Needed: 50,000 covers a year for the back of a small tilting camera. The origin is the middle of the tilt axis (x), z points away from the lens. The front half meets the cover at z = 0, where its outline is a 38.5 x 26.5 mm rectangle with 2.5 mm corners, joined to a 29 mm circle. The camera board's back is at z = 0.8, with parts 1.4 mm high on it.

Tapping screws, 1.7 x 6 mm with 3.2 mm heads, go through cover and board at x = ±13.4, y = ±9.6 into the front half, whose bosses end at z = 0. A fixed housing starts 16.5 mm behind the axis, and the camera tilts 90° toward it. On the axis, a 4 mm shaft has flats 3 mm apart in to x = 15.5, then a round end to x = 14.7, and brings 6 mN·m; a 10 mm bearing lies from x = -18.25 to -15.25. A hollow pin with a 7 mm collar enters the bearing from outside, through the side of the head, and brings in the camera's 1 mm lead.

The cover swings past a fixed housing, so its back corners decide its depth. At 8.5 mm deep, with edges rounded to 2.2 mm, they stay within 15 mm of the axis and pass the housing by about 1.7 mm. The round bulge that continues the front half's circle tapers inward for the same reason. Inside there is ample height for the parts on the board and for the lead.

It is an ABS moulding with 1.2 mm walls, open at z = 0 and sprayed silver. The upper halves of both pivot seats are formed in it: a slot 1.5 mm deep for the shaft's flat and a half-round pocket with lips for the bearing. Closing the head therefore captures both. Solid blocks round the seats would leave about 3.5 mm of plastic beside the shaft and behind the bearing, nearly three times the wall, and the silver faces would sink there. So the seats are cut in ribs across the axis, 0.7 mm thick at the root, which is under 60% of the wall: one for the shaft, from x = 15.6 to 16.3, and two for the bearing, one under the middle of its ring and one as its inner lip, from x = -15.25 to -14.55.

Four screw wells end at z = 0.8 and press the board onto the front half. The heads sit on 1.2 mm of plastic at z = 2, deep inside the wells, which leaves 4 mm of screw, with its point, in the front bosses.

The model, in CadQuery:

```python
"""Head back."""

import cadquery as cq

WALL = 1.2
DRAFT = 1
SCREW_CLEAR = 2
WELL_D = 3.8
WELL_BOSS_D = 5.8
THIN_BOARD = 0.8
HEAD_W, HEAD_L, HEAD_BACK, HEAD_R = 38.5, 26.5, 8.5, 2.5
BARREL_D = 29
HEAD_SCREWS = [(sx * 13.4, sy * 9.6) for sx in (-1, 1) for sy in (-1, 1)]
TILT_SHAFT = (4, 3, 15.5)
IDLER_BEARING = (6, 10, 3)
IDLER_LIP = 1
IDLER_LIP_R = IDLER_BEARING[1] / 2 - 0.6  # of the head's wall, which keeps the bearing in
SEAT_RIB = 0.7  # at the root; thicker ribs would sink the painted faces


def posts(spots, d, z0, z1):
    """Round bosses or cored holes: rooted at z0, d across at their free end z1 below."""
    return (
        cq.Workplane("XY", origin=(0, 0, z1))
        .pushPoints(spots)
        .circle(d / 2)
        .extrude(z0 - z1, taper=-DRAFT)
    )


def pads(spots, w, l, z0, z1, draft=DRAFT):
    """Rectangular pads or ribs: w by l at z0, drawn in toward z1 below."""
    return (
        cq.Workplane("XY")
        .pushPoints(spots)
        .rect(w, l)
        .extrude(z0 - z1, taper=draft)
        .mirror("XY")
        .translate((0, 0, z0))
    )


def head_body(inset=0):
    """The head's back, with the end of the lens barrel."""
    depth, barrel = HEAD_BACK - inset, BARREL_D / 2 - inset
    plan = (
        cq.Sketch()
        .rect(HEAD_W - 2 * inset, HEAD_L - 2 * inset)
        .vertices()
        .fillet(HEAD_R - inset)
    )
    body = (
        cq.Workplane("XY")
        .placeSketch(plan)
        .extrude(depth, taper=DRAFT)
        .faces(">Z")
        .edges()
        .fillet(2.2 - inset)
    )
    round_end = (
        cq.Workplane("XZ")
        .polyline([(0, 0), (barrel, 0), (barrel - 0.1, 3.5 - inset / 3), (barrel - 2.6, depth - 1), (0, depth - 1)])
        .close()
        .revolve(360, (0, 0), (0, 1))
    )
    return body.union(round_end)


# The shell, with ribs that seat the motor's shaft (+x) and the idler bearing (-x).
edge, (_, outside, width), floor = HEAD_W / 2, IDLER_BEARING, HEAD_BACK - 0.9
ring, lip = IDLER_LIP + width / 2 - edge, IDLER_LIP + width + SEAT_RIB / 2 - edge  # under the bearing's middle, and at its inner end
head = (
    head_body()
    .cut(head_body(WALL))
    .union(pads([(TILT_SHAFT[2] + 0.1 + SEAT_RIB / 2, 0)], SEAT_RIB, TILT_SHAFT[0] + 2.6, floor, 0, draft=0.6))
    .union(pads([(ring, 0), (lip, 0)], SEAT_RIB, outside + 2.1, floor, 0, draft=0.6))
)

# head seats
past = 0.2
r, lip_r = outside / 2, IDLER_LIP_R
near, far = IDLER_LIP - edge, IDLER_LIP + width - edge
shaft_seat = (
    cq.Workplane("XY")
    .box(5.2, TILT_SHAFT[0] + 0.1, TILT_SHAFT[1] / 2, centered=(True, True, False))
    .translate((edge - 2.4, 0, 0))
)
bearing_seat = (
    cq.Workplane("XY")
    .polyline([
        (-edge - past, 0), (-edge - past, lip_r), (near, lip_r), (near, r),
        (far, r), (far, lip_r), (far + 2, lip_r), (far + 2, 0),
    ])
    .close()
    .revolve(360, (0, 0), (1, 0))
)
head = head.cut(shaft_seat).cut(bearing_seat)

# Four bosses, each tied to the wall beside it.
boss_d = WELL_BOSS_D - 0.2
web = (HEAD_SCREWS[-1][1], HEAD_L / 2 - 0.9)
web_y = (web[0] + web[1]) / 2
webs = [(x, web_y if y > 0 else -web_y) for x, y in HEAD_SCREWS]
head = (
    head.union(posts(HEAD_SCREWS, boss_d, floor, THIN_BOARD))
    .union(pads(webs, boss_d - 0.1, web[1] - web[0], floor, THIN_BOARD))
    .cut(posts(HEAD_SCREWS, WELL_D - 0.2, HEAD_BACK, THIN_BOARD + WALL))
    .cut(cq.Workplane("XY").pushPoints(HEAD_SCREWS).circle(SCREW_CLEAR / 2).extrude(THIN_BOARD + WALL))
)

result = head
```
